A pan and tilt camera stands on a short round mast beside a robot's cable reel. Something has to hold the mast to the reel's side plate.

- Datum: the mast's axis, upright.
- Mast: 35.96 mm in diameter; its lowest 30 mm are free for holding, below a collar.
- Side plate: 8 mm thick, its outer face 30 mm from the axis, with two M6 threads 31 mm to either side of it.
- Carried: 4 kg with its centre 150 mm above the middle of the grip; allow 5 g of shock.
- The pan drive twists the mast with up to 5 N m.
- The camera must be turned to face ahead once, at assembly, and then stay.
- Screws reached from outside; rain. 20 a year.

Turning the camera once and then locking it calls for a split clamp. It is milled from aluminium 6061, with one outline through its full 30 mm height, so nearly all the shape is cut from one side.

The 36 mm bore has a 5 mm slit between two lugs. One M6 screw passes the first lug and threads into the second. At 6 kN it holds roughly 0.15 × 2 × 6,000 × 0.018 = 32 N m against the drive's 5 N m.

The back is 78 mm wide and lies flat on the plate. Its two screw holes run through 24 mm of solid block, outside the ring, with their heads facing outward.

Under shock the camera pulls with 4 × 49 × 0.15 = 29 N m. Over half the block's height that is 2 kN, shared by two screws.

CAD program (build123d, mm):

```python
"""Mast clamp."""

from functools import cache
from build123d import *

def grid(xs, ys):
    return [(x, y) for x in xs for y in ys]


def facing(normal, points):
    """Spots on a face with that outward normal."""
    return [Plane(p, x_dir=(0, 1, 0) if abs(normal[0]) > 0.9 else (1, 0, 0), z_dir=normal).location for p in points]


CLEAR = {3: 3.4, 4: 4.5, 5: 5.5, 6: 6.6, 8: 9, 10: 11, 12: 13.5}
LEAD_IN = 0.5
CHEEK_T = 8
REEL_IN = 205
MAST_X = 534
MAST_Y = 243
MAST_D = 36
MAST_CLAMP_Z = (520, 550)
MAST_CLAMP_SCREWS = grid((MAST_X - 31, MAST_X + 31), (sum(MAST_CLAMP_Z) / 2,))
DOWN = (Align.CENTER, Align.CENTER, Align.MAX)


def outline(points):
    """A polygon; a third number rounds that corner."""
    with BuildSketch() as sketch:
        Polygon(*[p[:2] for p in points], align=None)
        for p in points:
            if len(p) > 2:
                fillet(sketch.vertices().sort_by_distance((*p[:2], 0))[0], p[2])
    return sketch.sketch


def oblong(x0, x1, y0, y1, r=0):
    return outline([(x, y, r) if r else (x, y) for x, y in ((x0, y0), (x1, y0), (x1, y1), (x0, y1))])


def slab(sketch, z0, z1, plane=Plane.XY, mode=Mode.ADD):
    extrude(plane.offset(z0) * sketch, z1 - z0, dir=plane.z_dir, mode=mode)


def pocket(sketch, z0, z1, plane=Plane.XY):
    slab(sketch, z0, z1, plane, Mode.SUBTRACT)


def lathe(points, mode=Mode.ADD, place=Location()):
    """Revolves a profile of (radius, z)."""
    revolve(place * (Plane.XZ * outline(points)), Axis.Z.located(place), mode=mode)


def stepped(z, steps, mode=Mode.ADD, edge=LEAD_IN):
    """A shaft or a bore from z upward in steps of (diameter, end), with a lead-in at both ends."""
    points = []
    for d, end in steps:
        points += [(d / 2, z), (d / 2, end)]
        z = end
    lead = -edge if mode == Mode.ADD else edge
    (r0, z0), (r1, z1) = points[0], points[-1]
    lathe([(0, z0), (r0 + lead, z0), (r0, z0 + edge), *points[1:-1], (r1, z1 - edge), (r1 + lead, z1), (0, z1)], mode)


def bored(z, steps):
    stepped(z, steps, Mode.SUBTRACT)


def drilled(spots, d, depth):
    with Locations(*spots):
        Cylinder(d / 2, depth, align=DOWN, mode=Mode.SUBTRACT)


@cache
def make_mast_clamp():
    back, height = REEL_IN + CHEEK_T - MAST_Y, MAST_CLAMP_Z[1] - MAST_CLAMP_Z[0]
    with BuildPart() as clamp:
        slab(outline([(-39, back), (39, back), (39, -6, 2), (23, -6, 2.5), (23, 16, 8), (12, 23, 2.5), (12, 39, 2), (-12, 39, 2), (-12, 23, 2.5),
                      (-23, 16, 8), (-23, -6, 2.5), (-39, -6, 2)]), 0, height)
        bored(0, [(MAST_D, height)])
        pocket(oblong(-2.5, 2.5, 0, 40), 0, height)
        drilled(facing((0, 1, 0), [(x - MAST_X, -6, height / 2) for x, _ in MAST_CLAMP_SCREWS]), CLEAR[6], -6 - back)
        drilled(facing((1, 0, 0), [(12, 31, height / 2)]), CLEAR[6], 10)
        drilled(facing((-1, 0, 0), [(-12, 31, height / 2)]), 6, 10)
    return clamp.part


result = make_mast_clamp()
```
